- This small anchor joins an upright tie link to the end of a vehicle's rocking axle plate.
- The axle plate is 10 mm S235. Take its top face as z = 0 and its end edge as x = 0, with x running inward.
- The link's M8 rod end has a ball 12 wide. Its screw, M8 x 25, is level and parallel to the end edge, at x = 9, z = 9.
- The ball bears against one side face of the anchor. The plate beneath offers a strip about 15 wide, which begins 2 behind that face.
- Load: 1.5 kN up or down at the ball's centre, reversing as the vehicle sways.
- It must stay with the axle plate for life, through plating and years of lint.
- Needed: 400 a year.

A reversing 1.5 kN beside the plate twists the anchor as well as pulling it. I cut it from 12 mm S235 and weld it on: the strip has no room for a bolted foot, and both pieces can then be plated together.

A foot 39 long has 10 of its 12 mm on the strip. The ball's centre lies 13 from the middle of those 10, so the twist is 1.5 kN x 13 mm = 20 N m. The ball also sits 10.5 from the middle of the foot's length, which adds 16 N m that way. With the pull, these make about 40 MPa in the foot itself. The foot can grow only inward, because the screw sits 9 from the plate's end, so the profile slopes down from the eye to a toe 6 high.

The eye is threaded M8 through the full 12 mm. The screw has 13 left after the ball, so it fills the thread. Medium thread lock keeps it from working loose as the load reverses, and no nut is needed. At least 5 mm of steel surrounds the thread. It is tapped before welding.

The part in CadQuery (millimetres):

```python
"""Link lug."""

import cadquery as cq

GROOVE_TOP = 182
RING_T = 8
RING_TOP = GROOVE_TOP + RING_T
AXLE_T = 10
AXLE_TOP = RING_TOP + AXLE_T
LINK_Z = 209
LINK_LUG_T = 12


def make_link_lug():
    """Welded on the end of the axle plate. The origin is on the screw's axis, midway through the thickness; x runs inward, y up and z along the screw."""
    foot = AXLE_TOP - LINK_Z
    return (
        cq.Workplane("XY")
        .polyline([(-9, foot), (30, foot), (30, foot + 6), (9, 9), (-6, 9), (-9, 6)])
        .close()
        .moveTo(0, 0)
        .circle(8 / 2)
        .extrude(LINK_LUG_T / 2, both=True)
    )


result = make_link_lug()
```
